We need a cover for the open front of a robot's forearm neck, which also holds a stop post. Datum is the neck's front face, on the roll axis.

- Neck: 80 mm bore, 96.6 mm outside, four M3 threads on an 87 mm circle at 45° to the horizontal.
- A 55 mm hub turns through the middle, ±161.5°, and must not touch. The cover is no bearing.
- Stop post: a hardened pin, 6 × 16 mm, parallel to the axis at 33.7 mm radius on the horizontal. It carries a plastic sleeve 6.5 mm high, which must lie between 4 and 10.5 mm behind the datum.
- At the stop the sleeve pushes the post sideways with about 680 N.

The front is visible and painted like the arm. Indoor use; 4,000 a year.

The post sets the thickness. A 680 N side load, centred 3.25 mm beyond its hole, wants a long grip, so I put the post through both the plate and its pilot: 5.4 + 4 = 9.4 mm. The peak pressure in the hole is then about 73 MPa, which 6061-T6 bears easily. The pilot's rear face also sets the sleeve at its 4 mm.

The part is a ring, so it is turned from tube. Pilot (79.98 mm) and bore (55.8 mm) are cut in one chucking, which keeps the 0.4 mm gap round the hub even. The outside matches the neck at 96.6 mm, with an R1.5 front edge.

Four countersunk M3 holes keep the heads flush. The post's hole is reamed to 5.98 mm for a press fit.

The model, in FreeCAD:

```python
"""End plate."""

import FreeCAD as App
import Part
from FreeCAD import Vector
from math import cos, radians, sin

LEAD_IN = 0.5
SLIP = 0.02  # off a pilot that goes into an H7 bore
CLEAR = {2.5: 2.9, 3: 3.4, 4: 4.5}
COUNTERSINK_D = 6.9
DOWEL_GRIP = 0.02
DIAGONALS = [45, 135, 225, 315]
NECK_R = 48.3
MOUTH_D = 80
PLATE_T, PLATE_EDGE_R = 5.4, 1.5
PLATE_PCD, PLATE_GAP, PLATE_PILOT_L = 87, 0.4, 4
HUB_D = 55
STOP_PIN_D = 6
STOP_POST_R = 33.7


def polar(r, angle, centre=(0, 0)):
    return centre[0] + r * cos(radians(angle)), centre[1] + r * sin(radians(angle))


def circle_of(pcd, angles, centre=(0, 0)):
    return [polar(pcd / 2, a, centre) for a in angles]


def rims(shape, r, z):
    """The circular edges of radius r at height z."""
    return [e for e in shape.Edges
            if isinstance(e.Curve, Part.Circle)
            and abs(e.Curve.Radius - r) < 1e-4
            and abs(e.CenterOfMass.z - z) < 1e-4]


def drilled():
    """The rooms of all holes."""
    rooms = []
    # neck screws
    r, sink = CLEAR[3] / 2, COUNTERSINK_D / 2
    for x, y in circle_of(PLATE_PCD, DIAGONALS):
        rooms.append(Part.makeCylinder(r, PLATE_T, Vector(x, y, 0)))
        rooms.append(Part.makeCone(r, sink, sink - r, Vector(x, y, PLATE_T - (sink - r))))
    # stop post
    rooms.append(Part.makeCylinder((STOP_PIN_D - DOWEL_GRIP) / 2, PLATE_T + PLATE_PILOT_L,
                                   Vector(STOP_POST_R, 0, -PLATE_PILOT_L)))
    return rooms


pilot, bore, rear = (MOUTH_D - SLIP) / 2, HUB_D / 2 + PLATE_GAP, -PLATE_PILOT_L

plate = Part.makeCylinder(NECK_R, PLATE_T)
plate = plate.fuse(Part.makeCylinder(pilot, PLATE_PILOT_L, Vector(0, 0, rear))).removeSplitter()
plate = plate.cut(Part.makeCylinder(bore, PLATE_T + PLATE_PILOT_L, Vector(0, 0, rear)))
plate = plate.makeChamfer(LEAD_IN, rims(plate, pilot, rear) + rims(plate, bore, rear))
plate = plate.makeChamfer(0.3, rims(plate, NECK_R, 0))
plate = plate.makeFillet(PLATE_EDGE_R, rims(plate, NECK_R, PLATE_T))
plate = plate.cut(drilled())

result = plate.removeSplitter()
Part.show(result)
```
